A robot arm of 117 kg is bolted to the top of a square steel column. This part closes the column and is the arm's seat. It must be flat once the column is finished.

Take the column's centre as datum, with x forward. The column's walls form a 240 mm square, 8 mm thick. A 12 mm rib stands in the middle of each side and reaches 154 mm from the centre. The part is joined permanently to walls and ribs.

The arm's foot has four M12 screws at (-85, ±99) and (153, ±24), which reach 12 mm below the seat. Two 8 mm dowels at (-60, ±104) locate it; they stay in the column and go 8 mm deep. An M4 earth screw is needed at (-132, -70). The arm brings an overturning moment of up to 1,300 N m from any side. Indoor use, 60 a year.

The walls and ribs are welded on, so S235 plate is the natural choice, and a laser cuts the outline without tooling. Welding will pull the plate out of flat. I therefore cut it from thicker plate, face the seat afterwards and finish at 12 mm. The dowel holes are reamed in that same setting, so they stand true to the seat.

At 12 mm the M12 threads hold over one full diameter. With the moment sideways, the most loaded screw sees about 3.6 kN, little for its size.

The outline is an octagon, about 365 mm across its rounded corners. Four corners lie over the ribs and four over the column's corners, so there is a ledge for the weld all round without the waste of a large square. The dowel holes are blind, which keeps the dowels from dropping through, and the earth thread is blind too.

The part in build123d (millimetres):

```python
"""Riser top."""

import math
from typing import NamedTuple
from build123d import *

Z = Vector(0, 0, 1)
BOTH = (-1, 1)
PITCH = {2.5: 0.45, 3: 0.5, 4: 0.7, 5: 0.8, 6: 1, 8: 1.25, 10: 1.5, 12: 1.75, 16: 2, 20: 2.5}


class Holes(NamedTuple):
    """Like holes. at: their mouths; way: out of the metal; seat: diameter and height of a counterbore above the mouth."""
    at: list
    way: Vector
    d: float
    deep: float
    kind: str = "drill"  # drill, tap or ream
    through: bool = True
    seat: tuple = ()
    fine: float = 0  # pitch of a fine thread
    lead: float = 1  # how much deeper than the reamer the drill goes
    sink: float = 0  # diameter of a 90 degree countersink

    @property
    def pitch(self):
        return self.fine or PITCH[self.d]

    @property
    def pilot(self):
        """Diameter and full depth of the drill that goes first."""
        if self.kind == "tap":
            return round(self.d - self.pitch + 0.01, 1), self.deep + 2.5 * self.pitch
        if self.kind == "ream":
            return round(self.d - (0.2 if self.d <= 13 else 0.5), 1), self.deep + self.lead
        return self.d, self.deep


def tapped(at, way, size, deep, through=False, **more):
    return Holes(at, way, size, deep, "tap", through, **more)


def reamed(at, way, size, deep, through=False, **more):
    return Holes(at, way, size, deep, "ream", through, **more)


def polar(radius, angle):
    return radius * math.cos(math.radians(angle)), radius * math.sin(math.radians(angle))


FOOT_BOLTS = [(x, side * y) for x, y in ((-105, 99), (133, 24)) for side in BOTH]
FOOT_DOWELS = [(-80, side * 104) for side in BOTH]  # tight in the riser; the foot slips over one with a hole and over the other with a slot
RISER_X = -20
PLATE_T = 12


def outline(points, on=Plane.XY, radius=0):
    face = Face(Wire.make_polygon([Vector(*p) for p in points]))
    return on * (face.fillet_2d(radius, face.vertices()) if radius else face)


def drill(*patterns):
    for holes in patterns:
        r, (pilot, reach) = holes.d / 2, holes.pilot
        top = [(0, holes.seat[1]), (holes.seat[0] / 2, holes.seat[1]), (holes.seat[0] / 2, 0)] if holes.seat else [(0, 0)]
        end = [(0, -holes.deep)] if holes.through else [(pilot / 2, -holes.deep), (pilot / 2, -reach), (0, -reach - 0.3 * pilot)]
        mouth = [(holes.sink / 2, 0), (r, r - holes.sink / 2)] if holes.sink else [(r, 0)]
        cutter = Solid.revolve(outline(list(dict.fromkeys([*top, *mouth, (r, -holes.deep), *end])), Plane.XZ), 360, Axis.Z)
        add([Plane(p, z_dir=holes.way) * cutter for p in holes.at], mode=Mode.SUBTRACT)


def at_z(z):
    return Plane.XY.offset(z)


TOP_PLATE_HOLES = dict(bolts=tapped([(x - RISER_X, y, PLATE_T) for x, y in FOOT_BOLTS], Z, 12, PLATE_T, True),
                       dowels=reamed([(x - RISER_X, y, PLATE_T) for x, y in FOOT_DOWELS], Z, 8, 8, lead=0.6),
                       earth=tapped([(-152 - RISER_X, -70, PLATE_T)], Z, 4, 7.5))


def riser_top_outline(z=0):
    return outline([polar(186, 45 * k) for k in range(8)], at_z(z), 40)


with BuildPart() as plate:
    extrude(riser_top_outline(), PLATE_T, dir=Z)
    drill(*TOP_PLATE_HOLES.values())

result = plate.part
```
